To keep a robot's gripper level, a link has to hold two lever pins exactly 260 mm apart while it pulls or pushes with up to 0.6 kN. Each pin carries a ball bearing of 22 mm outside diameter and 7 mm width, which sits 2 to 9 mm from the lever's face, and the link swings past that face without touching. In one position it also passes a 10 mm cross pin whose centre is 20 mm from the link's own centre line. Two go into each arm, 400 a year, for dry indoor use.

The 260 mm between the bores decides whether the gripper stays level, so both eyes are bored in one set-up. I mill the link from 6061 plate.

At 8 mm thick, each eye has a 7 mm deep seat and a 1 mm lip with a 19 mm opening. The lip stops the bearing on the lever's side and still leaves 1 mm to the lever's face. The seats are 0.01 mm under size for a light press.

The eyes are 30 mm across, which leaves 4 mm of wall round the bearing. The bar between them is 14 mm wide and clears the cross pin by 20 - 7 - 5 = 8 mm. Radii of 15 mm lead from bar to eye.

Buckling is the check that counts for a slim link. Across its thickness it holds π² x 69,000 x 597 / 260² = 6.0 kN, ten times the load.

CAD program (FreeCAD, mm):

```python
"""Rod. Both levelling rods. z = 0 is the lip's outer face, 1 mm from the lever's face."""

import math

import FreeCAD as App
import Part
from FreeCAD import Vector

LEAD_IN = 0.4
PRESS = 0.01  # a bearing ring's interference; it is bedded in retaining compound as well
LINK = 260  # between the centres of the two eyes
ROD_BEARING = (8, 22, 7)  # 608
ROD_T, ROD_W, ROD_EYE, ROD_LIP, ROD_BLEND = 8, 14, 30, 19, 15


def on(points, z):
    return [Vector(x, y, z) for x, y in points]


def seat(diameter, depth, top):
    """A fitting bore with its lead-in."""
    bore = Part.makeCylinder(diameter / 2, depth, top - Vector(0, 0, depth))
    lead_in = Part.makeCone(diameter / 2, diameter / 2 + LEAD_IN, LEAD_IN, top - Vector(0, 0, LEAD_IN))
    return bore.fuse(lead_in)


def below(p):
    """The same point on the other side of the rod's axis."""
    return Vector(p.x, -p.y, p.z)


def across(p):
    """The same point at the other eye."""
    return Vector(LINK - p.x, p.y, p.z)


ROD_EYES = [(0, 0), (LINK, 0)]
thickness = ROD_T
width = ROD_W
eye = ROD_EYE
bearing = ROD_BEARING
press = PRESS
lip = ROD_LIP

# One blend between eye and bar: its centre, its two ends and its middle
reach = eye / 2 + ROD_BLEND
rise = width / 2 + ROD_BLEND
centre = Vector(math.sqrt(reach**2 - rise**2), rise, 0)
start = centre * (eye / 2 / reach)
end = Vector(centre.x, width / 2, 0)
middle = centre + ((start + end) * 0.5 - centre).normalize() * ROD_BLEND
tip = Vector(-eye / 2, 0, 0)

outline = [
    Part.Arc(below(start), tip, start),
    Part.Arc(start, middle, end),
    Part.LineSegment(end, across(end)),
    Part.Arc(across(end), across(middle), across(start)),
    Part.Arc(across(start), across(tip), below(across(start))),
    Part.Arc(below(across(start)), below(across(middle)), below(across(end))),
    Part.LineSegment(below(across(end)), below(end)),
    Part.Arc(below(end), below(middle), below(start)),
]
rod = Part.Face(Part.Wire([curve.toShape() for curve in outline])).extrude(Vector(0, 0, thickness))

for top in on(ROD_EYES, thickness):
    rod = rod.cut(seat(bearing[1] - press, bearing[2], top))
    rod = rod.cut(Part.makeCylinder(lip / 2, thickness + 2, top - Vector(0, 0, thickness + 1)))

result = rod
Part.show(result)
```
